The fixed body of a gimbal motor, taking 8.5 N m peak and passing 85 W of winding heat to a plate at up to 80 °C. Heights run forward from its rear mounting face.

- Plate: eight M5 screws on 70 mm from 0°, entering 6 mm.
- Stator carrier: seats at 6.5 mm, with a 41.96 mm spigot and a foot over each M5 position; six countersunk M3 screws on 52 mm from 0°.
- Rear cover: 41.96 mm spigot; six M2.5 screws on 55 mm from 90°, entering 5 mm.
- Front cover: seats at 40.5 mm; 108.96 mm spigot, 3 mm long; twelve M2.5 screws on 113.5 mm from 0°, entering 4 mm.
- Rotor: 107.8 mm across, from 7.3 mm up.
- Winding and leads, round the feet, reach down to 2.7 mm.
- Lead exit: 36.5 mm out at 247.5°; grommet for a 6.5 mm hole in a 1.5 mm wall, lips 9 mm across.
- Outside limit: 135 mm.
- 800 a year.

Heat and screw threads want a thick floor, while the leads want a thin one. The floor is therefore 6.5 mm at the centre and in a 9 mm boss round each M5 thread, and 2.5 mm between them. The bosses lead the heat from the carrier's feet straight into the plate.

I turn it from 6061 bar, which conducts well. At 800 a year a casting die saves little, because the 42 and 109 mm bores need machining anyway.

The 109 mm bore leaves the rotor 0.6 mm all round. Outside, twelve grooves cut the 120 mm body to 113 mm, so 2 mm of wall remains and about 42 g is saved. They are only 1 mm wide, so I don't count on them for cooling in still air.

The front rim is 4.5 mm wide, which leaves 1 mm each side of an M2.5 thread. Its holes break into two deep grooves; I accept that. A counterbore thins the floor to 1.5 mm for the grommet and hides its outer lip. The housing is anodised black.

The part in build123d (millimetres):

```python
"""Housing."""

import math
from build123d import *

PITCH = {2: 0.4, 2.5: 0.45, 3: 0.5, 5: 0.8}
CLEAR = {2: 2.2, 2.5: 2.7, 3: 3.4}
SINK_D = {2: 4.68, 3: 6.92}  # ISO 10642 heads, let in by 0.1
DRILL_POINT = 118
EDGE, LEAD_IN = 0.2, 0.5
OUTER_D = 120
SEAM = 40.5
BEVEL, REAR_FACE_D, BAND_D, RIM_D = 2, 104, 117, 118
RIBS, RIB, RIB_ROOT_D = 6, 1, 113
RIBS_FROM, RIBS_TO = 5.5, 38
WAIST_D, WAIST_FROM, WAIST_TO = 115, RIBS_FROM + 2 * RIBS * RIB, RIBS_TO - 2 * RIBS * RIB
SHALLOW = 0.5  # depth of the groove beside each outermost rib
CAN_D, PILOT_D, PAD, WALL = 109, 42, 6.5, 2.5  # bore, centre bore, thick and thin rear wall
POCKET_D, ISLAND_D, LOBE_D, LOBE_BLEND = 106, 63, 9, 5.5  # lightening pocket round the mounting bosses
MOUNTS, MOUNT_PCD, MOUNT_M = 8, 70, 5
RIM_SCREWS, RIM_PCD = 12, 113.5
RIM_TAP, RIM_DRILL = 4.8, 5.6
SMALL_M = 2.5
LEAD_R, LEAD_ANGLE = 36.5, 247.5  # grommet of the phase leads, midway between two mounting threads
CARRIER_SCREWS = 6
CARRIER_PCD = 52
CARRIER_M = 3
CAP_SCREWS = 6
CAP_PCD = 55
GROMMET_HOLE = 6.5
GROMMET_LIP = 1
GROMMET_SEAT = 9.5


def polar(r, angle):
    return r * math.cos(math.radians(angle)), r * math.sin(math.radians(angle))


def circle_of(diameter, count, start=0):
    return [polar(diameter / 2, start + 360 * k / count) for k in range(count)]


MOUNT_HOLES = circle_of(MOUNT_PCD, MOUNTS)
RIM_HOLES = circle_of(RIM_PCD, RIM_SCREWS)
CAP_HOLES = circle_of(CAP_PCD, CAP_SCREWS, 90)
CARRIER_HOLES = circle_of(CARRIER_PCD, CARRIER_SCREWS)
LEAD_HOLE = polar(LEAD_R, LEAD_ANGLE)
RIB_GROOVES = [RIBS_FROM + (2 * k + 1) * RIB for k in range(RIBS)] + [WAIST_TO + 2 * k * RIB for k in range(RIBS)]


def chamfered(corners):
    """The corners of a closed section, with each chamfer opened into its two ends."""
    points = []
    for k, (d, z, *size) in enumerate(corners):
        for other in (corners[k - 1], corners[(k + 1) % len(corners)]) if size else ():
            part = size[0] / math.hypot((other[0] - d) / 2, other[1] - z)
            points.append((d + (other[0] - d) * part, z + (other[1] - z) * part))
        points += [] if size else [(d, z)]
    return points


def section(corners):
    with BuildSketch(Plane.XZ) as sketch:
        Polygon(*[(d / 2, z) for d, z in chamfered(corners)], align=None)
    return sketch.sketch


def band(bore, outside, z0, z1):
    return section([(bore, z0), (outside, z0), (outside, z1), (bore, z1)])


def drill_cone(d):
    return d / 2 / math.tan(math.radians(DRILL_POINT / 2))


def blind_thread(m, tapped, drilled):
    """A tapped hole from z = 0 downward, with its tap drill running on to a point."""
    core = m - PITCH[m]
    with BuildPart() as hole:
        revolve(section([(0, 0), (m, 0), (m, -tapped), (core, -tapped), (core, -drilled), (0, -drilled - drill_cone(core))]), Axis.Z)
    return hole.part


def from_front(z):
    return Plane.XY.offset(z).location


def from_rear(z):
    return Pos(0, 0, z) * Rot(180, 0, 0)


def at(holes, face):
    return [Pos(x, y) * face for x, y in holes]


def lightening_pocket():
    """A ring-shaped pocket that leaves a boss round each mounting thread."""
    with BuildSketch() as island:
        Circle(ISLAND_D / 2)
        with Locations(MOUNT_HOLES):
            Circle(LOBE_D / 2)
        fillet(island.vertices().filter_by(lambda v: abs(math.hypot(v.X, v.Y) - ISLAND_D / 2) < 1e-4), LOBE_BLEND)
    with BuildSketch() as pocket:
        Circle(POCKET_D / 2)
        add(island.sketch, mode=Mode.SUBTRACT)
    return pocket.sketch


HOUSING = [(PILOT_D, 0, 0.3), (REAR_FACE_D, 0), (BAND_D, BEVEL), (BAND_D, RIBS_FROM), (OUTER_D, RIBS_FROM), (OUTER_D, RIBS_TO), (RIM_D, RIBS_TO),
           (RIM_D, SEAM, EDGE), (CAN_D, SEAM, 0.3), (CAN_D, PAD), (PILOT_D, PAD, LEAD_IN)]

with BuildPart() as housing:
    revolve(section(HOUSING), Axis.Z)
    for z in RIB_GROOVES:
        revolve(band(RIB_ROOT_D, OUTER_D, z, z + RIB), Axis.Z, mode=Mode.SUBTRACT)
    revolve(band(WAIST_D, OUTER_D, WAIST_FROM, WAIST_TO), Axis.Z, mode=Mode.SUBTRACT)
    revolve(band(BAND_D - 2 * SHALLOW, OUTER_D, RIBS_FROM - RIB, RIBS_FROM), Axis.Z, mode=Mode.SUBTRACT)
    revolve(band(RIM_D - 2 * SHALLOW, OUTER_D, RIBS_TO, RIBS_TO + RIB), Axis.Z, mode=Mode.SUBTRACT)
    extrude(from_front(WALL) * lightening_pocket(), PAD - WALL, dir=(0, 0, 1), mode=Mode.SUBTRACT)
    with Locations(at(RIM_HOLES, from_front(SEAM))):
        add(blind_thread(SMALL_M, RIM_TAP, RIM_DRILL), mode=Mode.SUBTRACT)
    with Locations(at(MOUNT_HOLES, from_rear(0))):
        CounterSinkHole(MOUNT_M / 2, MOUNT_M / 2 + EDGE, PAD, 90)
    with Locations(at(CAP_HOLES, from_rear(0))):
        Hole(SMALL_M / 2, PAD)
    with Locations(at(CARRIER_HOLES, from_rear(0))):
        CounterSinkHole(CLEAR[CARRIER_M] / 2, SINK_D[CARRIER_M] / 2, PAD, 90)
    with Locations(at([LEAD_HOLE], from_rear(0))):
        CounterBoreHole(GROMMET_HOLE / 2, GROMMET_SEAT / 2, GROMMET_LIP, PAD)

result = housing.part
```
